A demolition robot needs one common end retainer for two places: the pinion that slews its upper body, and the studs that carry the links between its grapple jaws.

- Pinion: splined bore 48 mm across the grooves, tooth root 87 mm. The shaft ends 0.2 mm inside the pinion's face. A fixed plate lies 25 mm below that face.
- Studs: 30 mm diameter. Each carries a hardened ring 35 mm outside, which stands 0.5 mm proud of the stud and must be clamped. A link turns on the ring; its bush is 41 mm outside, and the link must not slide off. The studs swing behind the grapple body's side plate, which lies 19.5 mm beyond the ring's outer end.
- Shaft and studs each have a central M10 thread, 22 mm deep.
- Straight teeth and flat links, so little end thrust. Grease, dust and rain.
- 300 a year: one for the pinion and four for the studs of each machine.

One disc can serve both places if it is wider than 48 mm for the pinion and 41 mm for the link's bush, yet stays inside the 87 mm tooth root. At 54 mm it bears on 3 mm of pinion beyond the spline grooves. On the studs it reaches 6.5 mm past the bush, over the link itself.

The face is flat. Shaft and stud both end short of what they carry, so the screw clamps the pinion or the ring and does not bottom on the shaft.

It is 8 mm thick. With a 6.4 mm bolt head that makes 14.4 mm, which leaves 10.6 mm to the plate under the pinion and 5.1 mm to the grapple's side plate. An M10 × 25 bolt then reaches nearly 17 mm into the thread. The hole is 11 mm.

A round part with one hole is turned from S355 bar and painted. The outer edge has a 1 mm chamfer.

CAD program (build123d, mm):

```python
"""Pin cap."""

from build123d import *

CLEAR = {3: 3.4, 4: 4.5, 5: 5.5, 6: 6.6, 8: 9, 10: 11, 12: 13.5, 16: 17.5}
LEAD_IN = 1
LEG_PIN = 40
CAP_RIM = 7
CAP_T = 8
CAP_SCREW = 10


def drill(diameter, points=((0, 0),), on=Plane.XY, depth=None):
    with Locations(on), Locations(*points):
        Hole(diameter / 2, depth)


STANDING = (Align.CENTER, Align.CENTER, Align.MIN)
size = LEG_PIN

with BuildPart() as part:
    Cylinder(size / 2 + CAP_RIM, CAP_T, align=STANDING)
    chamfer(part.edges().sort_by(Axis.Z)[-1], LEAD_IN)
    drill(CLEAR[CAP_SCREW])

result = part.part
```
